- Base of the unlit light bar on a toy fire truck's roof. It must trap two clear lenses, one at each end, so that a child can't pick them out.
- Datum: centre of the roof's recess, on its floor; x across the truck.
- Recess: 52.6 × 19.4 mm at its floor, corner radius 7.5 mm.
- Each lens: x 6 to 23.2, 14 mm wide, 10.4 mm high, rounded at its outer end. A lip on its foot, 1 mm thick, stands out 1 mm at the sides and 0.5 mm at the outer end.
- A 2.2 × 6.5 mm thread-forming screw comes up at the centre through 1.6 mm of roof.
- Load: fingers pulling at the lenses.
- 100,000 a year, in a visible place.

If the base itself holds the lenses down, neither needs glue or a screw. Each lens comes up from below through an opening with 0.15 mm of play, and its lip lies in a rebate 1.05 mm deep. Once the base is screwed to the roof, the lips have nowhere to go.

The base is 51.4 by 18.8 by 3.2 mm, with the recess's round ends, so it can't turn on its single screw. Between the lenses a band 11.6 mm wide arches up to 11.1 mm, just above them.

That band would be a thick lump, so it is hollowed from below. A 4.5 mm boss is left in the middle with a 1.75 mm pilot hole, deep enough for the 4.9 mm of screw that gets past the roof.

I mould it in ABS. Every hollow opens downward, so the mould needs no slides.

The model, in CadQuery:

```python
"""Light bar."""

import math
import cadquery as cq

DRAFT = 1.0
FINE = 0.6  # draft of ribs, bosses and bores
ROOT = 0.8  # radius of inside corners
PILOT_D = 1.75
TAP_BOSS = 4.5
BAR_L = 51.4
BAR_W = 18.8
BAR_T = 3.2
BAND_W = 11.6
LENS_END = 23.2
LENS_W = 14
LENS_H = 10.4
LENS_LIP = 1


def lens_pocket(start, gap, height):
    """The right-hand lens outline, moved outward by gap, from x = start."""
    return (
        cq.Workplane("XY", origin=(start, 0, 0))
        .box(LENS_END + gap - start, LENS_W + 2 * gap, height, centered=(False, True, False))
        .edges("|Z and >X")
        .fillet(6.8 + gap)
    )


def make_light_bar():
    band = (
        cq.Workplane("XY", origin=(0, 0, BAR_T))
        .rect(BAND_W, LENS_W + 2.3)
        .extrude(LENS_H + 0.7 - BAR_T, taper=DRAFT)
        .faces(">Z")
        .edges("|X")
        .fillet(7.4)
    )
    plate = (
        cq.Workplane("XY")
        .placeSketch(cq.Sketch().rect(BAR_L, BAR_W).vertices().fillet(7.4))
        .extrude(BAR_T, taper=2)
        .faces(">Z")
        .edges()
        .fillet(0.8)
    )
    window = lens_pocket(BAND_W / 2, 0.15, BAR_T)
    rebate = lens_pocket(BAND_W / 2 + 0.3, LENS_LIP + 0.15, LENS_LIP + 0.05)
    opening = window.union(rebate)
    bar = band.union(plate).cut(opening).cut(opening.mirror("YZ"))

    arch = (
        cq.Workplane("XY")
        .box(18, 13.6, LENS_H - 0.8, centered=(True, True, False))
        .edges("|X and >Z")
        .fillet(6.1)
    )
    vault = (
        cq.Workplane("XY")
        .rect(BAND_W - 2.8, LENS_W - 0.6)
        .extrude(12, taper=DRAFT)
        .intersect(arch)
        .faces("<X or >X")
        .edges("not <Z")
        .fillet(ROOT)
    )
    boss = cq.Workplane("XY").circle(TAP_BOSS / 2).extrude(LENS_H - 0.5, taper=-FINE)

    # Pilot hole of mean diameter PILOT_D, with a lead-in at its mouth
    depth, lead = LENS_H - 1.5, 0.3
    mouth_d = PILOT_D + depth * math.tan(math.radians(FINE))
    bore = cq.Workplane("XY").circle(mouth_d / 2).extrude(depth, taper=FINE)
    lead_in = cq.Workplane("XY").circle(mouth_d / 2 + lead - 0.05).extrude(lead, taper=45)

    return bar.cut(vault).union(boss).cut(bore.union(lead_in))


result = make_light_bar()
```
